- Job: spreads the load of a robot's welded stand on to a concrete floor.
- Datum: centre of the stand, at floor level.
- Above it: four square tubes, 60 x 60 mm, centred at (±338, ±338). Sheet panels close the sides between them.
- Below it: four M20 floor anchors at (±412, ±412).
- Load: the station weighs 468 kg. When the arm brakes hard, the overturning moment at the floor reaches 6.4 kN m, in any direction.
- Room: 1,000 x 1,000 mm of floor.
- The floor is hosed down.
- 200 a year.

The tubes and anchors set the outline, so this can be a flat plate with no machining: S235, laser cut, then welded and painted with the tubes.

The worst direction is over a corner, where one anchor and its opposite, 1,165 mm apart, take 6,400 / 1.165 = 5.5 kN each, ignoring the weight. Each anchor lies diagonally outside its tube, so the plate bends between them. If the load spreads at 45 degrees, the stress is 3 F / t². At 12 mm that is 115 N/mm²; at 8 mm it would be 258, beyond the yield point of 235. I take 12 mm.

The plate is 900 mm square, which leaves 27 mm of steel outside each 22 mm anchor hole. A 580 mm window saves 32 kg and still leaves 18 mm inside the tubes for the weld. Its corners have a radius of 40 mm, the outer ones 20.

The model, in build123d:

```python
"""Pedestal foot."""

from build123d import *

def corners(u, v, centre=(0, 0)):
    return [(centre[0] + a * u, centre[1] + b * v) for a, b in ((1, 1), (-1, 1), (-1, -1), (1, -1))]


CLEAR = {3: 3.4, 4: 4.5, 5: 5.5, 6: 6.6, 8: 9, 10: 11, 12: 13.5, 16: 17.5, 20: 22}
FOOT_THICK = 12
FLOOR_PLATE, FLOOR_WINDOW, ANCHORS = 900, 580, corners(412, 412)
UP = (Align.CENTER, Align.CENTER, Align.MIN)
CUT = Mode.SUBTRACT


def facing(side, level=0, spot=(0, 0)):
    """The plane at that level and spot whose normal is the side, such as "-Y"."""
    k = "XYZ".index(side[1])
    origin, normal = list(spot), [0, 0, 0]
    origin.insert(k, level)
    normal[k] = 1 if side[0] == "+" else -1
    return Plane(origin, x_dir=(0, 1, 0) if k == 0 else (1, 0, 0), z_dir=normal)


def outline(points, plane=Plane.XY):
    """A sketch through corners (u, v) or (u, v, radius)."""
    area = sum(a[0] * b[1] - a[1] * b[0] for a, b in zip(points, [*points[1:], points[0]]))
    with BuildSketch() as sketch:
        with BuildLine():
            Polyline([p[:2] for p in (points if area > 0 else points[::-1])], close=True)
        make_face()
        for u, v, radius in (p for p in points if len(p) > 2):
            fillet(sketch.vertices().sort_by_distance((u, v, 0))[0], radius)
    return plane * sketch.face()


def rod(d, start, end, spots=((0, 0),), axis="Z", mode=Mode.ADD):
    """Cylinders between two levels along an axis."""
    with Locations(*[facing("+" + axis, min(start, end), s).location for s in spots]):
        Cylinder(d / 2, abs(end - start), align=UP, mode=mode)


with BuildPart() as foot:
    extrude(outline([(*p, 20) for p in corners(FLOOR_PLATE / 2, FLOOR_PLATE / 2)]), FOOT_THICK)
    extrude(outline([(*p, 40) for p in corners(FLOOR_WINDOW / 2, FLOOR_WINDOW / 2)]), FOOT_THICK, mode=CUT)
    rod(CLEAR[20], 0, FOOT_THICK, ANCHORS, mode=CUT)

result = foot.part
```
